- Foot bracket that ties a pair of uprights to the deck of a serving robot.
- Datum: deck top z = 0, x outward from the robot's centre.
- The uprights are 40 (in x) by 20, centred at x = 236, y = ±55, and stand on the deck themselves. Each has M6 threads across it in y, at z = 19 and 49, open on its outer face.
- The deck offers M5 threads at (170, ±45) and (200, ±45).
- Worst load: 44 N m fore and aft on the pair, from a slap on the robot's roof.
- Cables run over the deck between the uprights.
- Two per robot, 10,000 a year.

The weight goes straight from the uprights into the deck, so this bracket only has to stop them from tipping. A channel that grips both from outside does it with one piece: 130 mm between the cheeks, equal to the uprights' outer faces.

With 22 N m on each side and bolts 30 mm apart, a bolt carries about 735 N. On 3 mm of sheet that is 735 / (3 x 6) = 41 MPa of bearing pressure, which soft DC01 stands. Where the cheek leaves the web it is 51 mm deep, and the bending there is only about 17 MPa. The web, pulled up by the cheeks 20 mm outside its screws, bends more and needs a load test.

The cheeks taper to 19 mm height at the inner end, where little moment is left. The web lies flat on the deck with four M5 screws and leaves a clear floor for the cables. It is blanked, bent and zinc plated.

CAD program (FreeCAD, mm):

```python
"""Column shoe. Here z counts from the floor, so the deck's top is at z = 243."""

import FreeCAD as App
import Part
from FreeCAD import Vector

SIDES = (-1, 1)  # left, right; also front, rear
DECK_Z, DECK_T = 237, 6
DECK_TOP = DECK_Z + DECK_T
UPRIGHT_X, UPRIGHT_Y, UPRIGHT = 236, 55, (40, 20)
UPRIGHT_FACE, UPRIGHT_SIDE = UPRIGHT_X - UPRIGHT[0] / 2, UPRIGHT_Y + UPRIGHT[1] / 2
SHOE_T, SHOE_BOLT_Z, SHOE_HOLES = 3, (262, 292), [(x, y) for x in (170, 200) for y in (-45, 45)]


def side_cheek(side, corners):
    """The cheek is given as seen from the side, through corners (x, z) or (x, z, radius)."""
    points = [Vector(c[0], side * UPRIGHT_SIDE, c[1]) for c in corners]
    face = Part.Face(Part.makePolygon(points + points[:1]))
    cheek = face.extrude(Vector(0, side * SHOE_T, 0))
    radius = max(c[2] for c in corners if len(c) == 3)
    middles = [Vector(c[0], side * (UPRIGHT_SIDE + SHOE_T / 2), c[1]) for c in corners if len(c) == 3]
    edges = [e for e in cheek.Edges if any(e.CenterOfMass.distanceToPoint(m) < 0.01 for m in middles)]
    return cheek.makeFillet(radius, edges)


def side_bend(side, x0, x1):
    """A bend whose inner radius is the thickness."""
    y = side * (UPRIGHT_SIDE - SHOE_T)
    z0, z1 = DECK_TOP, DECK_TOP + SHOE_T
    section = Part.Face(Part.makePolygon([
        Vector(x0, y, z0), Vector(x1, y, z0), Vector(x1, y, z1), Vector(x0, y, z1), Vector(x0, y, z0)]))
    return section.revolve(Vector(x0, y, DECK_TOP + 2 * SHOE_T), Vector(side, 0, 0), 90)


def make_column_shoe():
    x0, x1 = 158, UPRIGHT_FACE - 4
    root, top, end = DECK_TOP + 2 * SHOE_T, SHOE_BOLT_Z[1] + 11, UPRIGHT_X + 14
    half = UPRIGHT_SIDE - SHOE_T
    web = Part.makeBox(x1 - x0, 2 * half, SHOE_T, Vector(x0, -half, DECK_TOP))
    cheek = [(x0, root), (x1, root), (x1 + 3, root + 3), (end, root + 3, 4), (end, top, 4), (x1, top, 4), (x0, root + 13, 4)]

    pieces = []
    for side in SIDES:
        pieces += [side_bend(side, x0, x1), side_cheek(side, cheek)]
    shoe = web.multiFuse(pieces).removeSplitter()

    holes = [Part.makeCylinder(5.5 / 2, SHOE_T + 2, Vector(x, y, DECK_TOP - 1)) for x, y in SHOE_HOLES]
    outside = UPRIGHT_SIDE + SHOE_T + 1
    holes += [Part.makeCylinder(6.6 / 2, 2 * outside, Vector(UPRIGHT_X, -outside, z), Vector(0, 1, 0)) for z in SHOE_BOLT_Z]
    return shoe.cut(holes)


result = make_column_shoe()
Part.show(result)
```
